Link a servo's arm to the horn of a tail surface on a small aircraft. Both levers are 12 mm long and stay parallel, so their eyes keep the same distance at every angle: 32 mm along the chord and 4.1 mm in height. The two levers are 2 mm plates in one plane. Their holes are 2.6 mm in the arm and 2.7 mm in the horn, square to the plates.

The link has to pass beside the plates, not between them, and must not rattle loose in flight. The levers swing 20° to each side of square to the chord, and the servo stalls at 0.45 N m, so the link pushes and pulls with up to 42.2 N. Rain and wet grass are normal. Crews should be able to replace it without adjusting anything. We use 120 a year.

A fixed distance and no adjustment mean that the link can be a single bent wire. I use 2.5 mm stainless steel 304, which fits both holes and needs no coating in the wet.

The shape is a flat U. Its legs are √(32² + 4.1²) = 32.3 mm apart and go through the two plates, and the bar between them runs alongside. The bends have a centreline radius of 3.75 mm, 1.5 times the wire. Each leg has 4.25 mm of straight wire. That passes the 2 mm plate and leaves room behind it for a push-on clip, which keeps the leg in.

The load is highest at full throw. The link slopes by 7.3°, so it is then 27.3° off square to the levers: 0.45 / (0.012 × cos 27.3°) = 42.2 N. The bar's axis is 4.8 mm from the plates' middle, so the load bends the wire: 42.2 × 4.8 = 203 N mm. Over a section modulus of 1.53 mm³ this is 132 MPa, below the yield of even soft 304.

CAD program (CadQuery, mm):

```python
"""Tail pushrod. The origin is on one leg's axis; the plates lie from z = 1.2 to 3.2, and the clips below them."""

import math
import cadquery as cq

GLUE = 0.05
TAPE_T = 0.15
WIRE_D, WIRE_R, WIRE_TOP, WIRE_END = 2.5, 3.75, 7, -1
TAIL_HINGE = 1255
TAIL_HALF = 4
TAIL_SERVO_AT = (62, 1223, 0)
TAPE_LIFT = GLUE + TAPE_T / 2  # the hinge lies in the middle of the tape
RUDDER_REACH = (TAIL_HALF + TAPE_LIFT, TAIL_HINGE - TAIL_SERVO_AT[1])
length = math.hypot(*RUDDER_REACH)

path = (
    cq.Workplane("YZ")
    .moveTo(0, WIRE_END)
    .lineTo(0, WIRE_TOP - WIRE_R)
    .tangentArcPoint((WIRE_R, WIRE_R), relative=True)
    .lineTo(length - WIRE_R, WIRE_TOP)
    .tangentArcPoint((WIRE_R, -WIRE_R), relative=True)
    .lineTo(length, WIRE_END)
)

result = cq.Workplane("XY", origin=(0, 0, WIRE_END)).circle(WIRE_D / 2).sweep(path)
```
